- Sliding outer part of a badge press's upper die. It folds print and film down round a shell, lifts all three, then lets a plug push them out.
- Shell: 50 mm square, 5 mm corners. Print and film: 65.5 mm square, 0.2 mm together.
- Plug: 50.15 mm square, 24 high, fixed under a switching plate. Grooves in its front and back, 14 mm either side of centre, 6 wide and 3 deep, are closed 2.5 mm above its lower face.
- The frame hangs from the plug with its top 14 mm below the plate. Pushed up fully, its lower face is level with the plug's.
- The plate has solid steel or 7 mm holes 31.5 mm either side of centre. On solid steel, the frame must follow the ram within about 1 mm.
- After folding, the shell's top is 12.8 mm above the frame's lower face.
- The lower dies' recesses are 66 mm square, 3 deep, with 4.5 mm corners.
- A post sweeps past 40 mm from centre.
- 1,500 a year.

Only print and film are folded here, so the C45 stays soft. It is milled from solid, polished and chromed. The frame is 75 mm square, 2.5 mm clear of the post, and 24 mm high like the plug. A nose 65.8 mm square enters the lower recesses.

The bore is 50.3 mm across its flats: shell and two layers, less 0.1 mm to crease them. It widens to 51.2 mm at the corners, where the print gathers. A 1 mm radius at the mouth starts the fold.

The folded margins are 7.75 mm long and end about 12.8 − 7.75 = 5 mm up. There a groove 0.6 mm deep, from 4.5 to 12.5 mm, lets them spring out and carry the shell. Its 30° slopes let the plug push them out again.

Two 6 mm dowels in holes 11 mm deep stand 13 mm proud, 1 mm short of the plate. Four 5 mm pins, 5 mm below the top, hang the frame in the plug's grooves.

The model, in FreeCAD:

```python
"""Upper frame. Folds print and film down round the shell, catches their margins, and carries all three to the crimp die."""

import math

import FreeCAD as App
import Part
from FreeCAD import Vector

UNDERSIZE = 0.02
EDGE = 0.5
WIDTH = 75
MODE_X = 31.5
MODE_D = 6
MODE_L = 24
MODE_GAP = 1
SHELL = 50
SHELL_R = 5
FILM = 0.2  # print and film together, cut 65.5 square
PLEAT = 3 * FILM  # where they gather round the shell's corners
FRAME_R, POCKET_R = 5, 4.5
PINCH = 0.1
UPPER_BORE = SHELL + 2 * FILM - PINCH
RELIEF_BORE, RELIEF_FROM, RELIEF_TO = SHELL + 2 * PLEAT, 16, 19  # the upper bore widens towards its corners, for the pleats
CATCH, CATCH_Z, CATCH_H, CATCH_SLOPE = 0.6, 4.5, 8, 30  # the folded margins spring into this groove and lift the shell
UPPER_H, NOSE, NOSE_H = 24, 65.8, 5
WIPE_R = 1  # the polished mouth that folds print and film
LEAD_IN = 1  # chamfers on the nose and on both recesses
PLUG_SLIDE = 14
HANGER_X = 14
HANGER_DROP = 5
HANGER_D = 5
MODE_SUNK = MODE_L + MODE_GAP - PLUG_SLIDE
RUN_OUT = [(UPPER_BORE / 2, RELIEF_FROM), (RELIEF_BORE / 2, RELIEF_TO)]
CORNER = RUN_OUT + [(RELIEF_BORE / 2, RELIEF_BORE / 2)] + [(y, x) for x, y in reversed(RUN_OUT)]
HALF_BORE = CORNER + [(-x, y) for x, y in reversed(CORNER)]
UPPER_OUTLINE = HALF_BORE + [(x, -y) for x, y in reversed(HALF_BORE)]


def pair(x):
    return [-x, x]


def upright_edges(shape):
    return [e for e in shape.Edges if abs(e.tangentAt(e.FirstParameter).z) > 0.99]


def edges_at(shape, z):
    return [e for e in shape.Edges if all(abs(v.Z - z) < 1e-6 for v in e.Vertexes)]


def block(length, width, radius, z, height):
    box = Part.makeBox(length, width, height, Vector(-length / 2, -width / 2, z))
    return box.makeFillet(radius, upright_edges(box))


def die_r(size):
    """The catch groove has its corners about the same centres as the shell, so that it stands off the shell evenly all round."""
    return SHELL_R + (size - SHELL) / 2


def upper_bore():
    def is_corner(edge):
        point = edge.Vertexes[0].Point
        return abs(abs(point.x) - abs(point.y)) < 1e-6

    outline = Part.makePolygon([Vector(x, y, 0) for x, y in UPPER_OUTLINE + UPPER_OUTLINE[:1]])
    bore = Part.Face(outline).extrude(Vector(0, 0, UPPER_H))
    bore = bore.makeFillet(SHELL_R, [e for e in upright_edges(bore) if not is_corner(e)])
    return bore.makeFillet(SHELL_R + PLEAT, [e for e in upright_edges(bore) if is_corner(e)])


def catch_groove():
    """The margins stand on its lower slope, until the plug pushes them out over it."""
    size = UPPER_BORE + 2 * CATCH
    centre = size / 2 - die_r(size)
    rise = 2 * CATCH
    outer = size / 2
    inner = outer - rise * math.tan(math.radians(CATCH_SLOPE))
    bottom, top = CATCH_Z, CATCH_Z + CATCH_H
    points = [
        (centre, bottom - rise),
        (inner, bottom - rise),
        (outer, bottom),
        (outer, top),
        (inner, top + rise),
        (centre, top + rise),
        (centre, bottom - rise),
    ]
    section = Part.Face(Part.makePolygon([Vector(x, centre, z) for x, z in points]))
    side = section.extrude(Vector(0, -2 * centre, 0))
    corner = section.revolve(Vector(centre, centre, 0), Vector(0, 0, 1), 90)
    return [
        part.rotated(Vector(0, 0, 0), Vector(0, 0, 1), angle)
        for angle in (0, 90, 180, 270)
        for part in (side, corner)
    ]


nose = block(NOSE, NOSE, POCKET_R, 0, NOSE_H)
nose = nose.makeChamfer(LEAD_IN, edges_at(nose, 0))

frame = block(WIDTH, WIDTH, FRAME_R, NOSE_H, UPPER_H - NOSE_H)
frame = frame.makeChamfer(EDGE, edges_at(frame, NOSE_H) + edges_at(frame, UPPER_H))
frame = frame.fuse(nose).cut(upper_bore()).removeSplitter()

underside = min(frame.Faces, key=lambda face: face.CenterOfMass.z)
mouth = min(underside.Wires, key=lambda wire: wire.Length).Edges
frame = frame.makeFillet(WIPE_R, mouth).cut(catch_groove())

mode_bores = [
    Part.makeCylinder((MODE_D - UNDERSIZE) / 2, MODE_SUNK, Vector(x, 0, UPPER_H), Vector(0, 0, -1))
    for x in pair(MODE_X)
]
hanger_holes = [
    Part.makeCylinder(
        (HANGER_D - UNDERSIZE) / 2, 2 * WIDTH, Vector(x, -WIDTH, UPPER_H - HANGER_DROP), Vector(0, 1, 0)
    )
    for x in pair(HANGER_X)
]

result = frame.cut(mode_bores + hanger_holes).removeSplitter()
Part.show(result)
```
